- Scale plate of a vacuum meter, read at a glance from 1e-9 to 1e-2 Torr. 200 a year, indoors.
- Datum: pointer's pivot axis; y up, angles clockwise from up, mm.
- Decade angles, set by the amplifier: -46.5, -32.7, -20, -7.4, 8.6, 32, 43.2, 46.5°.
- Values between: -42.2, -38.2, -34, -29, -25.3, -21.5, -16.3, -12.5, -8.6, -3.5, 1, 6.4, 14, 22.2, 29.6, 37.4, 40.6, 44.8°.
- Pointer: black, 0.5 wide, tip at radius 49.5, underside 2.6 above the dial's seat. The dial slides in beneath it.
- Seat: two pads, 4 wide, at x ±39, y 16.6 to 50.6.
- Bezel: inside 91 wide, up to y 54. Its opening shows x ±44.6, y 15.3 to 50.9. Bosses of 4.4 stand at (±32, 53.2).
- Stop pegs reach up to y 9.9.
- A magnet works close behind, so the plate must be non-magnetic.

The decades are uneven: the widest spans 23.4° and the last only 3.3°. The scale therefore has to show clearly where each one starts. Two arcs at radius 39.4 and 44.8 mm bound the scale. The eight decade lines run on to 47.5 mm, and the lines between stop at the outer arc. Figures for the decades are still to be added.

The lines are V-grooves, milled with a 60° cutter and filled with black paint on a white face. They are about 0.5 mm wide, like the pointer. At that width the V is 0.43 mm deep, so 0.8 mm sheet keeps 0.37 mm beneath it. The sheet is 5052 aluminium, which leaves the magnet's field alone. The pointer clears its face by 1.8 mm.

The plate is 90.2 x 42 mm. Its side edges hide behind the bezel, with 0.4 mm to each wall. The lower edge lies at y 11.2, above the stop pegs. Two notches in the top edge clear the bosses.

The part in build123d (millimetres):

```python
"""Dial."""

from math import radians, tan
from build123d import *

METER_W = 94
WALL = 1.5
TOP_SCREWS = [(-32, 41.2), (32, 41.2)]
BOSS = 4.4
PIVOT_Y = -12
SWEEP = 93
DIAL_T = 0.8
SCALE_IN = 39.4
SCALE_OUT = 44.8
DECADE_OUT = 47.5
LINE = 0.5
VEE = 60
LINE_DEPTH = LINE / 2 / tan(radians(VEE / 2))
DECADES = [-46.5, -32.7, -20, -7.4, 8.6, 32, 43.2, 46.5]
TICKS = [-42.2, -38.2, -34, -29, -25.3, -21.5, -16.3, -12.5, -8.6, -3.5, 1, 6.4, 14, 22.2, 29.6, 37.4, 40.6, 44.8]
CUT = Mode.SUBTRACT


def holes(d, places, origin=(0, 0)):
    with Locations(origin), Locations(*places):
        Circle(d / 2, mode=CUT)


with BuildPart() as dial:
    with BuildSketch():
        with Locations((0, 32.2)):
            RectangleRounded(METER_W - 2 * WALL - 0.8, 42, 1)
        holes(BOSS + 0.8, TOP_SCREWS, (0, -PIVOT_Y))
    extrude(amount=DIAL_T)
    with BuildSketch(Plane.XZ.rotated((0, 0, 90 - SWEEP / 2))), Locations((SCALE_IN, DIAL_T), (SCALE_OUT, DIAL_T)):
        Polygon((-LINE / 2, 0), (0, -LINE_DEPTH), (LINE / 2, 0), align=None)
    revolve(revolution_arc=SWEEP, mode=CUT)
    with BuildSketch(Plane.XY.offset(DIAL_T)):
        for angles, reach in ((DECADES, DECADE_OUT), (TICKS, SCALE_OUT)):
            with Locations(*[Rot(0, 0, 90 - angle) * Pos((SCALE_IN + reach) / 2, 0) for angle in angles]):
                SlotCenterToCenter(reach - SCALE_IN, LINE - 0.02)
    extrude(amount=0.05 - LINE_DEPTH, taper=VEE / 2, mode=CUT)

result = dial.part
```
